The lower front of a warehouse robot needs a coloured cover that keeps feet and dust away from the wheels, 600 times a year, while the robot passes between rack legs 600 mm apart. From the floor under the base's middle (y rearward), it meets a matching rear cover at y 0, inside which the tyres reach out to x ±212.5; laser scanners look out above 204 mm, and their support plate, 384 mm wide, lies just under that height and can hold the cover, as can brackets at y -236, 74 mm up. A battery 210 long leaves on the right side, centred at y -85 and 160 high at its top, through a doorway whose door is held by M3 screws at y -205, heights 92 and 164, and at the front end, near y -370, charging bars 66 x 10 mm stand 17.5 above and below an 18 mm contact at height 103, with two 14 mm receivers at x ±13.5, height 157.

This is a large, lightly loaded shell, so I form it from ABS sheet to a 3 mm wall. A forming tool costs far less than an injection mould this size, and one forming gives front and rear covers together; a router then parts them, leaving 0.5 mm each side of the middle.

The shell is 450 mm wide, which keeps the rear cover clear of the tyres, and runs from 58 to 204 mm high. Its walls lean in by 3 degrees to leave the tool, and the corners have an 85 mm radius. The top turns in to a ledge, which screws to the scanner plate; the scanners stand up through an opening 350 mm wide and look out above it.

All openings are routed afterwards: most of the battery's doorway, two slots for the bars, and round holes for contact and receivers, each 1.5 mm larger than what passes through. Screw holes are 5 mm for M4, to allow for the spread of formed plastic. Two holes of 5.1 mm take the rivet nuts for the door's M3 screws.

The shell alone does not keep feet from the wheels: its edge is 58 mm above the floor, a shoe's toe passes under it, and the front castors swing to within 10 mm of it. So a 3 mm ABS strip is glued inside, round the front and both corners as far as the brackets, and reaches down to 25 mm above the floor; the castors swing past 4 mm behind it. Behind the left bracket a toe could still get in ahead of the left tyre, so a second strip, equally low, runs from there to the seam; it is glued outside, to pass the bracket as the cover is pushed on from the front, and stays 70 mm clear of the rack legs. On the right the chassis floor, 25 mm up, closes this gap, and the battery's way stays free. Behind the seam a toe can still reach the tyres under the rear cover's edge, also 58 mm up; I ask its designer to bring that edge down to 25 mm beside both tyres.

CAD program (CadQuery, mm):

```python
"""Front skirt. Its origin is in the base's middle, level with the shell's lower edge, 58 above the floor; two strips hang lower, to keep toes out."""

import math
import cadquery as cq

BASE_W, BASE_L, BASE_R = 450, 740, 85
SKIRT_Z, CREASE_Z, LEDGE_Z = 58, 186, 204
STEP_W, STEP_R, CREASE_R = 7, 5, 3  # the wall rolls over into a narrow step, from which the shoulder rises
SHOULDER = 28  # how far the ledge lies in from the rim
SKIN, FORM_R, SKIN_HOLE, PORT_PLAY = 3, 8, 5, 1.5
FORM_DRAFT = 3  # the upright walls lean in to leave the forming tool
OPENING_W, OPENING_L, OPENING_R = 350, 640, 40
SEAM = 0.5  # each skirt half ends so far from the middle
SENSOR_X, SENSOR_Z, SENSOR_D = 13.5, 157, 14
STRIP_L = 66
STRIP_W = 10
STRIP_STEP = 35
PILOT_Z, PILOT_D = 103, 18
LEDGE_SCREWS = [(sx * 184, y) for sx in (-1, 1) for y in (-40, -170)]
TAB_Y = 236
TAB_Z = 74
TAB_W = 30
DOORWAY_L = 218
DOORWAY_H = 107
DOOR_HOLES = (120, 36, (0, 70))
NOTCH_CORNER = 8
BATTERY_Y = -85
SKIN_NUT_D = 5.1
TOE_Z, TOE_LAP, TOE_SINK = 25, 12, 0.1  # the strips' height above the floor, their lap on the wall, and how far the solvent glue sinks them into it
SIDES = (-1, 1)
REACH = 12  # how far the cuts go to either side of a wall's face


def tan(angle):
    return math.tan(math.radians(angle))


def sin(angle):
    return math.sin(math.radians(angle))


def cos(angle):
    return math.cos(math.radians(angle))


def outline(*corners):
    """A closed outline through corners (x, y) or (x, y, radius)."""
    points = [c[:2] for c in corners]
    sketch = cq.Sketch().polygon(points + points[:1])
    for x, y, radius in (c for c in corners if len(c) == 3):
        sketch = sketch.reset().vertices(cq.selectors.NearestToPointSelector((x, y, 0))).fillet(radius)
    return sketch.reset()


def holes(places, d, plane):
    """Holes through the wall that lies at this plane."""
    return cq.Workplane(plane).workplane(offset=-REACH).pushPoints(places).circle(d / 2).extrude(2 * REACH)


def tub(w, l, r, rows, blend=0):
    """A solid on a rounded rectangle, through rows (z, inset) or (z, inset, radius); the edges above the first row are blended."""
    side = [(r - inset, z, blend) if blend and k and not own else (r - inset, z, *own) for k, (z, inset, *own) in enumerate(rows)]
    bottom, top = rows[0][0], rows[-1][0]
    profile = outline((0, bottom), *side, (0, top))
    x, y = w / 2 - r, l / 2 - r
    body = cq.Workplane("XY", origin=(0, 0, bottom)).box(2 * x, 2 * y, top - bottom, centered=(True, True, False))
    for k, (corner, run) in enumerate((((x, y), y), ((-x, y), x), ((-x, -y), y), ((x, -y), x))):
        plane = cq.Plane((*corner, 0), (cos(90 * k), sin(90 * k), 0), (sin(90 * k), -cos(90 * k), 0))
        wall = cq.Workplane(plane).placeSketch(profile)
        body = body.union(wall.revolve(90, (0, 0, 0), (0, 1, 0))).union(wall.extrude(2 * run))
    return body


# in the front skirt
DOOR_SEATS = [(DOOR_HOLES[2][0] + DOOR_HOLES[0], DOOR_HOLES[2][1] + s * DOOR_HOLES[1]) for s in SIDES]
SENSORS = [(s * SENSOR_X, SENSOR_Z) for s in SIDES]
STRIPS = [(0, PILOT_Z + s * STRIP_STEP / 2) for s in SIDES]


def skirt_form(inset=0, below=0):
    """The whole skirt as a solid, or the room inside it."""
    step, crease = CREASE_Z - SKIRT_Z - inset, (CREASE_Z - SKIRT_Z) * tan(FORM_DRAFT) + STEP_W
    mitre = inset * math.tan(math.atan2(LEDGE_Z - CREASE_Z, SHOULDER - crease) / 2)
    rows = [(-below, inset - below * tan(FORM_DRAFT)), (step, inset + step * tan(FORM_DRAFT), STEP_R - inset), (step, crease + mitre, CREASE_R + inset),
            (LEDGE_Z - SKIRT_Z - inset, SHOULDER + mitre)]
    return tub(BASE_W, BASE_L, BASE_R, rows, FORM_R - inset)


def toe_strip(inset, right, front, rear):
    """It hangs from the wall, with its outer face so far inside the wall's, and is cut off at these places."""
    outer, inner = (
        tub(BASE_W, BASE_L, BASE_R, [(z, depth + z * tan(FORM_DRAFT)) for z in (TOE_Z - SKIRT_Z - past, TOE_LAP + past)])
        for depth, past in ((inset, 0), (inset + SKIN, 1))
    )
    room = cq.Workplane("XY", origin=(right, front, -SKIRT_Z)).box(BASE_W - right, rear - front, 2 * SKIRT_Z, centered=False)
    return outer.cut(inner).intersect(room)


skirt = skirt_form().cut(skirt_form(SKIN, 1))
skirt = skirt.intersect(cq.Workplane("XZ", origin=(0, -SEAM, 0)).rect(2 * BASE_W, 2 * BASE_W).extrude(BASE_L))

ledge = cq.Plane.XY(origin=(0, 0, LEDGE_Z - SKIRT_Z))
opening = cq.Workplane(ledge).box(OPENING_W, OPENING_L, 2 * REACH).edges("|Z").fillet(OPENING_R)
skirt = skirt.cut(opening).cut(holes(LEDGE_SCREWS, SKIN_HOLE, ledge))

for s in SIDES:
    seat = (s * (BASE_W / 2 - (TAB_Z - SKIRT_Z) * tan(FORM_DRAFT)), -TAB_Y, TAB_Z - SKIRT_Z)
    skirt = skirt.cut(holes([(0, 0)], SKIN_HOLE, cq.Plane(seat, (0, 1, 0), (s * cos(FORM_DRAFT), 0, sin(FORM_DRAFT)))))

doorway = (
    cq.Workplane("XY")
    .box(2 * REACH, DOORWAY_L, DOORWAY_H + NOTCH_CORNER + 1)
    .edges("|X")
    .fillet(NOTCH_CORNER)
    .translate((-BASE_W / 2, BATTERY_Y, (DOORWAY_H - NOTCH_CORNER - 1) / 2))
)
door = cq.Plane((-BASE_W / 2, BATTERY_Y, 0), (0, -1, 0), (-cos(FORM_DRAFT), 0, sin(FORM_DRAFT)))
skirt = skirt.cut(doorway).cut(holes(DOOR_SEATS, SKIN_NUT_D, door))

end = cq.Plane.XZ(origin=(0, -BASE_L / 2, -SKIRT_Z))
skirt = skirt.cut(holes(SENSORS, SENSOR_D + PORT_PLAY, end))
skirt = skirt.cut(holes([(0, PILOT_Z)], PILOT_D + PORT_PLAY, end))
skirt = skirt.cut(cq.Workplane(end).pushPoints(STRIPS).slot2D(STRIP_L + PORT_PLAY, STRIP_W + PORT_PLAY).extrude(-REACH))

skirt = skirt.union(toe_strip(SKIN - TOE_SINK, -BASE_W, -BASE_L, -TAB_Y - TAB_W / 2 - 2))  # inside, round the front to just before the brackets
skirt = skirt.union(toe_strip(TOE_SINK - SKIN, 0, 8 - TAB_Y, -SEAM))  # outside, on the left, from beside the bracket's screw to the seam

result = skirt
```
